A warehouse vehicle shows its state by a cyan light wrapped round each corner of its shell. This is the lens for a right-hand corner, as seen by someone facing the vehicle's front or rear; a vehicle has two, diagonally opposite, so 300 are needed a year.

Distances run from the sharp corner where front and side faces would meet, heights from the floor.
- The shell is 2 mm sheet, bent to an outside radius of 55 mm.
- Round the bend its opening runs from 141 to 168 mm high.
- On the front it narrows to a slanted end, from 146 mm high at 90 mm out to 165 mm high at 119 mm out.
- On the side it sweeps up to a slanted end, from 160 mm high at 73 mm out to 181 mm high at 120 mm out.
- The lens goes in from inside, moving diagonally outward, and finishes flush with the shell.
- A 12 mm LED strip, 151 to 163 mm high, is bonded behind it and must not show as bare dots.
- Dry indoor use, no load.

The lens has to follow a bend and an irregular opening, and still slide in on the diagonal. A mould for that shape wouldn't pay at 300 a year, so I print it in translucent resin, which also spreads the LEDs' light.

It has two layers. The front one fills the opening flush with the shell, 0.5 mm clear above and below. Moving diagonally, it also travels sideways along each face, so a straight fit would jam at the ends. I therefore trim it to the shape shared by the opening and a copy shifted 2.5 mm along both faces.

The back layer is 3 mm thick and lies against the inside of the shell. It reaches 7 mm beyond the opening's lowest and highest points and 8 mm past its tips. That gives a bonding rim all round and a smooth curved back for the LED strip.

The part in build123d (millimetres):

```python
"""Right lens. The origin is on the floor under the vehicle's middle, with the front toward -Y; the sharp corner stands at x = 330, y = -475."""

import math
from types import SimpleNamespace as Sizes
from build123d import *

BASE_W, BASE_L, BASE_R = 660, 950, 55
SKIN_T = 2
LIGHT = Sizes(low=141, high=168, front=[(211, 165), (240, 146)], side=[(355, 181), (402, 160)], backing=3)


def block(x0, x1, y0, y1, z0, z1):
    return Solid.make_box(x1 - x0, y1 - y0, z1 - z0, Plane((x0, y0, z0)))


def outline(points):
    """A face inside the corners (x, y) or (x, y, radius)."""
    edges, ends = [], []
    for k, p in enumerate(points):
        a, b, c = (Vector(*q[:2]) for q in (points[k - 1], p, points[(k + 1) % len(points)]))
        u, v, r = (a - b).normalized(), (c - b).normalized(), p[2] if len(p) > 2 else 0
        half = math.radians(u.get_angle(v)) / 2
        ends.append((b + u * (r / math.tan(half)), b + v * (r / math.tan(half))))
        if r:
            edges.append(Edge.make_three_point_arc(ends[-1][0], b + (u + v).normalized() * (r / math.sin(half) - r), ends[-1][1]))
    edges += [Edge.make_line(p[1], q[0]) for p, q in zip(ends, ends[1:] + ends[:1]) if (p[1] - q[0]).length > 1e-6]
    face = Face(Wire(edges))
    return face if face.normal_at().Z > 0 else -face


def prism(points, z0, z1, at=Plane.XY):
    return Solid.extrude(at.location * Pos(0, 0, z0) * outline(points), at.z_dir * (z1 - z0))


def strip(points, t):
    """The section of a bent sheet: points run along one face, (x, y, inside radius) at each bend, and the metal lies to their left."""
    ways = [(Vector(*b[:2]) - Vector(*a[:2])).normalized() for a, b in zip(points, points[1:])]
    near, far = [], []
    for p, u, v in zip(points, ways[:1] + ways, ways + ways[-1:]):
        left = Vector(-u.Y - v.Y, u.X + v.X) / (1 + u.dot(v))
        radii = (0, 0) if len(p) < 3 else (p[2] + t, p[2]) if u.cross(v).Z > 0 else (p[2], p[2] + t)
        near.append((*p[:2], radii[0]))
        far.append((p[0] + left.X * t, p[1] + left.Y * t, radii[1]))
    return outline(near + far[::-1])


def round_corner(a, b, inset, t):
    """The section that runs round the front right corner from x = a to y = -b, inset from the shell's face."""
    x, y = BASE_W / 2 - inset, inset - BASE_L / 2
    return strip([(a, y), (x, y, BASE_R - inset - t), (x, -b)], t)


def light_window(gap=0.0):
    """The opening of a corner light; with gap, less high by that at each edge."""
    x, y, low, high = BASE_W / 2 - BASE_R, BASE_L / 2 - BASE_R, LIGHT.low + gap, LIGHT.high - gap
    front = prism([(x, low), (x, high), *[(u, z - gap * way) for (u, z), way in zip(LIGHT.front, (1, -1))]], y, y + BASE_R + 1, Plane.XZ)
    side = prism([(-y, low), (-y, high), *[(-u, z - gap * way) for (u, z), way in zip(LIGHT.side, (1, -1))]], x, x + BASE_R + 1, Plane.YZ)
    return front + side + block(x, x + BASE_R + 1, -y - BASE_R - 1, -y, low, high)


a, b = LIGHT.front[0][0] - 8, LIGHT.side[0][0] - 8
with BuildPart() as lens:
    extrude(Pos(0, 0, LIGHT.low - 7) * round_corner(a, b, 0, SKIN_T + 1), amount=54)
    for shift in (0, SKIN_T + 0.5):  # the lens passes into its opening on the diagonal
        add(Pos(shift, -shift) * light_window(0.5), mode=Mode.INTERSECT)
    extrude(Pos(0, 0, LIGHT.low - 7) * round_corner(a, b, SKIN_T, LIGHT.backing), amount=54)

result = lens.part
```
